Two skids carry a drone of 3.1 kg on the ground. Each is held at its middle by a split joint with a round 10 mm seat, 32 mm long. An M2.5 bolt crosses the joint and the skid at that point, square to the skid and 15° off level.

A rubber buffer is pushed over each end. It grips a 10 mm outside diameter, adds 3 mm to the length, and touches the ground 10 mm from its outer end.

The ground contacts of one skid must be at least 250 mm apart for stability. Over the buffers it may measure at most 330 mm to fit the case. Size it for a landing at twice the weight, with the centre of gravity 20 mm off the middle: up to 18 N on one buffer. Skids get broken, so a spare must be cheap and light. 4,000 a year.

A straight tube, sawn to length with one hole drilled, is about as cheap as a spare can be. Phenolic laminate tube is light and needs no finishing.

The length is 294 mm. With the buffers on it measures 300 mm, and the ground contacts are 280 mm apart.

The joint and buffers set the outside at 10 mm, so the wall is the open choice. With an 8 mm bore the section modulus is 58 mm³. Each buffer force acts 140 mm from the middle, which gives up to 18 × 140 / 58 = 43 MPa, against roughly 100 MPa for a cloth-based grade. A solid rod would be 1.7 times as strong but 2.8 times as heavy.

The 2.7 mm bolt hole passes through both walls at the middle. It runs within 15° of level, so it lies near where bending stress is lowest.

The part in CadQuery (millimetres):

```python
"""Skid."""

import cadquery as cq

m25_clear = 2.7
rod_d, rod_bore = 10, 8
skid_len = 294

cross_hole = (
    cq.Workplane("XZ")
    .center(skid_len / 2, 0)
    .circle(m25_clear / 2)
    .extrude(rod_d, both=True)
)

result = (
    cq.Workplane("YZ")
    .circle(rod_d / 2)
    .circle(rod_bore / 2)
    .extrude(skid_len)
    .cut(cross_hole)
)
```
